Each aft corner of a survey catamaran's aluminium frame ends in a 50 x 30 mm box-tube stub, long side fore and aft, that has to be held down on a polyethylene hull by a flat foot. From the stub's centre, the hull offers three M8 threads: one 68 aft, which also takes a lifting eye with a 20 mm collar, and two 68 forward, 45 to either side, which hold the hull against rolling. Allow a pull of 451 N between stub and hull, half the loaded boat's weight, in salt water; 120 feet are needed a year.

The three threads suggest a T. A 60 mm wide stem runs aft to a round end about the eye, and a bar 122 wide and 36 long spans the two forward bolts.

The pull divides equally between the eye and the pair, 225 N each way. The stub's edge is 25 from the centre, so the lever is 43 mm and the moment 9.7 N m. A section of 60 x 5 mm has a modulus of 250 mm³, which gives 39 MPa. That is acceptable for 5052 softened by the weld.

The plate is cut by laser, with 9 mm bolt holes and 10 to 14 mm radii at the T's corners. A 6 mm hole in the middle lets hot air out of the closed stub while it is welded. The foot is powder-coated with the frame.

CAD program (CadQuery, mm):

```python
"""Foot."""

import cadquery as cq

SIDES = (-1, 1)
PLATE = 5
CLEAR = {3: 3.4, 4: 4.5, 5: 5.5, 6: 6.6, 8: 9, 10: 11}  # ISO 273 medium
FOOT_W, FOOT_EYE = 60, 68
FOOT_HEEL, FOOT_SPREAD, FOOT_BAR = {-1: 68, 1: 100}, 45, (36, 122)  # two bolts abreast hold the hull's roll; -1 is the aft foot, 1 the fore foot
FOOT_HOLES = {way: [(way * FOOT_EYE, 0)] + [(-way * FOOT_HEEL[way], s * FOOT_SPREAD) for s in SIDES] for way in SIDES}


def foot_plate(way):
    """A T under a stub: the eye at its round end, two bolts in its bar."""
    heel, stem = -way * FOOT_HEEL[way], FOOT_W / 2
    near = heel + way * FOOT_BAR[0] / 2
    bar = cq.Workplane("XY").center(heel, 0).rect(*FOOT_BAR).extrude(PLATE).edges("|Z").fillet(14)
    shank = (
        cq.Workplane("XY")
        .center((way * FOOT_EYE + heel) / 2, 0)
        .rect(FOOT_EYE + FOOT_HEEL[way], FOOT_W)
        .extrude(PLATE)
    )
    eye = cq.Workplane("XY").pushPoints(FOOT_HOLES[way][:1]).circle(stem).extrude(PLATE)
    vent = cq.Workplane("XY").circle(3).extrude(PLATE)  # vents the stub while it is welded
    return (
        bar.union(shank)
        .edges("|Z")
        .filter(lambda e: abs(e.Center().x - near) < 0.01 and abs(abs(e.Center().y) - stem) < 0.01)
        .fillet(10)
        .union(eye)
        .cut(vent)
    )


foot = foot_plate(-1)
bolts = cq.Workplane("XY").pushPoints(FOOT_HOLES[-1]).circle(CLEAR[8] / 2).extrude(PLATE)

result = foot.cut(bolts)
```
